- Left half of the removable front cover of a fast unmanned helicopter.
- Datum: mast axis, ground and centre plane.
- Meets the right half at the centre plane: bonded ahead of the mast, separable behind it.
- Covers batteries and electronics from 320 mm ahead of the mast, up to 50 mm off the centre plane, and a gear of 128 mm diameter round the mast.
- Control parts turning with the mast pass through its roof within a 70 mm circle.
- Overlaps the lower body's edge, which lies 0.7 mm inside it.
- M3 screws: one in the flank, 78 mm aft and 177.5 mm up; one in the roof, 77 mm aft and 5 mm to port.
- Comes off forwards with the rotor in place, so its rear must open by 35 mm on each side.
- Air pressure at the nose: 2.1 kPa at 210 km/h.
- 100 a year.

A large, smooth shell at 100 a year suits thermoforming on a low-cost tool. The half is drawn from ABS, 1.2 mm thick after forming, with 2° of draft towards the centre plane so that it leaves the tool.

ABS also bends without cracking. The rear parts on either side of the mast must each spring out by 35 mm, so that the cover passes the rotor controls, which are 70 mm across. That is why the halves are bonded only in front. It is not yet shown that a shell of this shape springs so far: open the first formed pair by 35 mm a side, and make no more until it closes again without cracks or white creases.

A pointed nose swells to a half width of 78 mm, which clears the gear. A raised deck covers the controls below the rotor. Its 78 mm opening, half of it in this piece, leaves 4 mm round the turning parts. Both screw holes are 3.6 mm, to take up the scatter of a formed shell. The lower edge is trimmed to lap over the body beneath.

The part in build123d (millimetres):

```python
"""Port canopy."""

import math
from bisect import bisect
from functools import cache
from itertools import accumulate
from build123d import *

HULL = [(-353, 3, 111, 117, 114, 2, 2), (-346, 11, 102, 126, 114, 2, 2), (-330, 24, 84, 146, 114, 2, 2.2), (-300, 40, 62, 173, 114, 2.1, 2.5),
        (-250, 58, 36, 207, 114, 2.2, 2.9), (-205, 69, 18, 227, 116, 2.2, 3.5), (-160, 75, 8, 243, 119, 2.3, 4.4), (-100, 78, 8, 258, 126, 2.3, 4.4),
        (-40, 78, 8, 264, 130, 2.4, 4.4), (20, 77, 8, 264, 132, 2.5, 4.4), (80, 72, 9, 259, 132, 2.7, 4.2), (140, 65, 15, 252, 132, 2.9, 3.8),
        (214, 55, 30, 240, 130, 3, 3.5)]
DECK = [(-112, 20, 240, 40), (-95, 25, 256, 46), (-67, 32, 272, 54), (-35, 39, 285, 60), (5, 43, 291, 63), (45, 42, 290, 62), (80, 37, 286, 57),
        (115, 27, 279, 47), (142, 16, 271, 34), (164, 5, 262, 22)]
DECK_FOOT, DECK_EDGE_R, DECK_CROWN, DECK_HOLE_D = 190, 3, 5, 78
SKIN, SKIN_DRAFT = 1.2, 2
BOND_LINE = 0.18
TRIM_R = 11
CANOPY_TRIM = [(-232, -20, 0), (-251, 77, TRIM_R), (-166, 93, 200), (-29, 117, 200), (62, 136, 20), (92, 177, 16), (70, 204, 24), (72, 245, 30), (92, 265, 24),
               (200, 265, 0), (200, 320, 0), (-400, 320, 0), (-400, -20, 0)]
MIDDLE_SCREW = (78, 177.5, 66.9, 70.4)
SHELL_HOLE, LATCH_AT, LATCH_SLOPE = 3.6, (77, -5, 286), 8.5  # the screw that shuts the canopy's tails, and the roof's fall there


def outline(corners, plane=Plane.XY):
    """A sketch through corners (u, v) or (u, v, radius)."""
    if sum(a[0] * b[1] - b[0] * a[1] for a, b in zip(corners, corners[1:] + corners[:1])) < 0:
        corners = corners[::-1]
    with BuildSketch(plane) as sketch:
        Polygon(*[c[:2] for c in corners], align=None)
        for u, v, *radius in corners:
            if radius and radius[0]:
                fillet(sketch.vertices().sort_by_distance((u, v, 0))[0], radius[0])
    return sketch.sketch


def disc(d, z=0.0):
    return Plane.XY.offset(z) * Face(Wire.make_circle(d / 2))


def on(origin, z_dir=(0, 0, 1), x_dir=None):
    """The place whose z axis points that way."""
    return Plane(origin, x_dir=x_dir, z_dir=z_dir).location


def sink(places, corners):
    """Takes a round hole of that half section out of the piece at each place; the place's z axis points out of the face."""
    cutter = Solid.revolve(Face(Wire.make_polygon([(r, 0, z) for r, z in corners])), 360, Axis.Z)
    add([cutter.moved(place) for place in places], mode=Mode.SUBTRACT)


def drilled(places, d, depth, lead=0.0):
    sink(places, [(0, 0), (d / 2 + lead, 0), *([(d / 2, -lead)] if lead else []), (d / 2, -depth), (0, -depth)])


def even(rows, count):
    """Rows at even steps, on curves that pass through the given ones and never overshoot them."""
    steps = [math.hypot(b[0] - a[0], max(abs(v - u) for u, v in zip(a[1:4], b[1:4]))) for a, b in zip(rows, rows[1:])]
    rates = [[(v - u) / h for u, v in zip(a, b)] for a, b, h in zip(rows, rows[1:], steps)]
    slopes = [rates[0], *([2 * p * q / (p + q) if p * q > 0 else 0 for p, q in zip(a, b)] for a, b in zip(rates, rates[1:])), rates[-1]]
    out = []
    for i in range(count):
        s, k = sum(steps) * i / (count - 1), 0
        while k < len(steps) - 1 and s > steps[k]:
            s, k = s - steps[k], k + 1
        t, h = s / steps[k], steps[k]
        out.append([(1 + 2 * t) * (1 - t) ** 2 * a + t * (1 - t) ** 2 * h * p + t * t * (3 - 2 * t) * b + t * t * (t - 1) * h * q
                    for a, b, p, q in zip(rows[k], rows[k + 1], slopes[k], slopes[k + 1])])
    return out


def inset(rows, wall, inward):
    """The rows of the face that lies one wall further in; inward is the way that each of the first sizes goes."""
    out = []
    for k, row in enumerate(rows):
        a, b = rows[max(k - 1, 0)], rows[min(k + 1, len(rows) - 1)]
        rates = [(b[i] - a[i]) / (b[0] - a[0]) for i in range(1, len(inward) + 1)]
        lean = sum(way * rate for way, rate in zip(inward, rates)) / len(rates)
        shift = -wall * lean / math.hypot(1, lean)
        out.append([row[0] + shift, *(v + rate * shift + way * wall * math.hypot(1, rate) for v, rate, way in zip(row[1:], rates, inward)), *row[len(inward) + 1:]])
    return out


def frame(x, half, keel, crown, mid, above, below, count=16):
    """Half an oval from crown to keel, with draft toward the centre plane, and running a little past it."""
    lean, fine = math.tan(math.radians(SKIN_DRAFT)), []
    for k in range(401):
        turn = math.pi * k / 400
        high, n = (crown - mid, above) if k <= 200 else (keel - mid, below)
        y = half * abs(math.sin(turn)) ** (2 / n) * (0 < k < 400)
        fine.append(Vector(x, -y, mid + (high - math.copysign(y * lean, high)) * abs(math.cos(turn)) ** (2 / n) * (k != 200)))
    run = [0, *accumulate((b - a).length for a, b in zip(fine, fine[1:]))]
    step = run[-1] / count
    spots = [(bisect(run, k * step) - 1, k * step) for k in range(1, count)]
    points = [fine[0], *(fine[i] + (fine[i + 1] - fine[i]) * ((s - run[i]) / (run[i + 1] - run[i])) for i, s in spots), fine[-1]]
    curve = Edge.make_spline([Vector(x, step, crown + step * lean), *points, Vector(x, step, keel - step * lean)], parameters=list(range(count + 3)))
    return Wire([curve, Edge.make_line(curve @ 1, curve @ 0)])


def port_half(frames):
    """The loft through the frames, up to the bond line."""
    return Solid.make_loft(frames).split(Plane.XZ.offset(BOND_LINE / 2))


def lofted(rows, wall=0.0, count=30):
    """Half a smooth body through the rows; with a wall, the room inside it, which runs past the open ends."""
    rows = inset(even(rows, count), wall, (-1, 1, -1))
    rows[-1][0] += wall
    rows[0][0] -= wall * (rows[0][1] > 40)
    return port_half([frame(*r) for r in rows])


def deck_frame(x, roof, top, foot, radius):
    lean = math.tan(math.radians(DECK_CROWN))
    a, b, c, d = (Vector(x, y, z) for y, z in ((5, top + 5 * lean), (-roof, top - roof * lean), (-foot, DECK_FOOT), (5, DECK_FOOT)))
    u, v = (a - b).normalized(), (c - b).normalized()
    reach = radius / math.tan(math.radians(u.get_angle(v)) / 2)
    p, q = b + u * reach, b + v * reach
    return Wire([Edge.make_line(a, p), Edge.make_tangent_arc(p, -u, q), Edge.make_line(q, c), Edge.make_line(c, d), Edge.make_line(d, a)])


def deck(wall=0.0):
    rows = inset(even(DECK, 18), wall, (-1, -1, -1))
    rows[-1][0] += 2 * wall
    return port_half([deck_frame(*r, DECK_EDGE_R - wall) for r in rows])


@cache
def hull(wall=0.0):
    return lofted(HULL, wall, 40)


@cache
def canopy_body(wall=0.0):
    return hull(wall).fuse(deck(wall))


def shell(body, trim, screws):
    with BuildPart() as piece:
        add(body())
        add(body(SKIN), mode=Mode.SUBTRACT)
        extrude(outline(trim, Plane.XZ.offset(-10)), 130, mode=Mode.INTERSECT)
        drilled([on((x, -outer - 5, z), (0, -1, 0)) for x, z, inner, outer in screws], SHELL_HOLE, 14)
    return piece.part


LATCH_PLACE = Pos(LATCH_AT) * Rot(0, LATCH_SLOPE, 0) * Rot(DECK_CROWN, 0, 0)


@cache
def canopy_half():
    """The halves are bonded and taped ahead of the mast; behind it a screw shuts them, and they spring open when the canopy is taken off."""
    with BuildPart() as piece:
        add(shell(canopy_body, CANOPY_TRIM, [MIDDLE_SCREW]))
        extrude(disc(DECK_HOLE_D, 270), 30, mode=Mode.SUBTRACT)
    return piece.part


with BuildPart() as piece:
    add(canopy_half())
    drilled([LATCH_PLACE * Pos(0, 0, 2)], SHELL_HOLE, 6)

result = piece.part
```
